Each vacuum chuck of a wafer grinder turns on a short vertical spindle, which also passes vacuum and rinse water. Heights count from the top of the bearing's inner ring.

- Bearing ring: bore 150, 40 deep, six M6 threads on 165 in its top.
- Chuck platter: underside at +15, port 8 on the axis, located by a recess of 184.15 that reaches down to +11. The platter's screws reach the bearing's threads. An O-ring 20 x 2 seals the port.
- The table leaves a bore of 60 from -42 to -98.
- Belt pulley: bore 30, keyway 8, from -96 to -124, counterbored 44 from below up to -120; M4 set screw at -100, a quarter turn from the keyway.
- Rotary union against the lower end at -124: thread M16 x 1.5, pilot 18, bore 8. It must run true with the bearing.
- 600 rpm; peak torque 7.2 x 60/24 = 18 N m.
- Yearly need: 90.

All the mating seats share one axis, so the spindle is turned from 304 bar, which water won't rust. The union's socket is cut in the same chucking as the bearing pilot, so that the union runs true.

A flange of 184 x 15 lies between bearing ring and platter, and the six platter screws clamp all three. Under it a pilot of 149.98 centres the spindle in the ring. The neck is 44, which leaves 8 all round in the table's bore.

The pulley's seat is 29.98. Its keyway is 4 deep with 12 of straight length: 18 N m / 0.015 m = 1,200 N, and 1,200 / (4 x 12) = 25 MPa. Below the keyway 3 of wall remains to the union's thread. A circlip groove holds the pulley up, and a flat takes its set screw.

The passage is 8, as in union and platter. The O-ring's groove in the top face is 1.55 deep and squeezes the cord of 2 by 22%.

The part in OpenSCAD (millimetres):

```openscad
// Chuck spindle. The top of the bearing's inner ring, from which the brief counts heights, is z = 168 here.

$fn = 96;
eps = 0.01;

CLEAR_6 = 6.6;

PULLEY_H = 28;

KEY_SHAFT = 30;
KEY_WIDE = 8;
KEY_HIGH = 7;
KEY_SUNK = 4;
KEY_SPAN = [1, 21];
CIRCLIP_GROOVE = 28.6;
CIRCLIP = 1.5;
CIRCLIP_Z = 24;

UNION_GAP = 16;
UNION_PILOT = 18;
UNION_DEPTHS = [7, 22];

TABLE_TOP = 140;
BEARING_TOP = TABLE_TOP + 28;
PLATTER = 183;
CARRIER = 28;
CHUCK_CIRCLE = 165;
CHUCK_BEARING_BORE = 150;
CHUCK_FLANGE = 184;
CHUCK_END = CARRIER + UNION_GAP;
CHUCK_FLAT = 14;
SEAL_D = 20;
SEAL_DEPTH = 1.55;

end = CHUCK_END;
shoulder = CHUCK_END + PULLEY_H + 0.1;
pilot = CHUCK_BEARING_BORE - 0.02;
neck = 44;
neck_fillet = 3;

// The corners of a shaft's bore, from its passage down to its end: thread, pilot bore H7 and lead-in.
function union_socket(end) =
    let (pilot = end + UNION_DEPTHS[0], deep = end + UNION_DEPTHS[1])
    [[8, deep], [16, deep], [16, pilot], [UNION_PILOT, pilot], [UNION_PILOT, end + 1], [UNION_PILOT + 0.8, end]];

// Revolves corners (diameter, z) about z.
module turned(points) {
    rotate_extrude($fn = 360)
        polygon([for (p = points) [p[0] / 2, p[1]]]);
}

module sleeve(outer, inner, z0, z1) {
    turned([[inner, z0], [outer, z0], [outer, z1], [inner, z1]]);
}

module parallel_key() {
    floor_y = KEY_SHAFT / 2 - KEY_SUNK;
    hull()
        for (z = [KEY_SPAN[0] + KEY_WIDE / 2, KEY_SPAN[1] - KEY_WIDE / 2])
            translate([0, floor_y + KEY_HIGH, z])
                rotate([90, 0, 0])
                    cylinder(d = KEY_WIDE, h = KEY_HIGH);
}

// The keyway and the circlip's groove in a shaft.
module key_seat() {
    parallel_key();
    sleeve(KEY_SHAFT + 1, CIRCLIP_GROOVE, CIRCLIP_Z, CIRCLIP_Z + CIRCLIP + 0.1);
}

module seal_groove(z) {
    sleeve(SEAL_D + 4.8, SEAL_D - 0.8, z - SEAL_DEPTH, z + eps);
}

module holes() {
    for (k = [0:5])
        rotate([0, 0, 30 + 60 * k])
            translate([CHUCK_CIRCLE / 2, 0, BEARING_TOP - 1])
                cylinder(d = CLEAR_6, h = PLATTER - BEARING_TOP + 2);
}

difference() {
    turned(concat(
        [[29, end], [29.98, end + 0.5], [29.98, shoulder], [neck, shoulder]],
        [for (i = [0:24])
            let (a = 180 - 90 * i / 24)
            [neck + 2 * neck_fillet * (1 + cos(a)), TABLE_TOP + 8 - neck_fillet * (1 - sin(a))]],
        [[pilot - 2, TABLE_TOP + 8], [pilot, TABLE_TOP + 10], [pilot, BEARING_TOP],
         [CHUCK_FLANGE, BEARING_TOP], [CHUCK_FLANGE, PLATTER], [8, PLATTER]],
        union_socket(end)
    ));

    // flat for the pulley's set screw
    translate([CHUCK_FLAT, -8, end - eps])
        cube([2, 16, PULLEY_H + eps]);

    translate([0, 0, end + PULLEY_H])
        rotate([180, 0, 0])
            key_seat();

    seal_groove(PLATTER);
    holes();
}
```
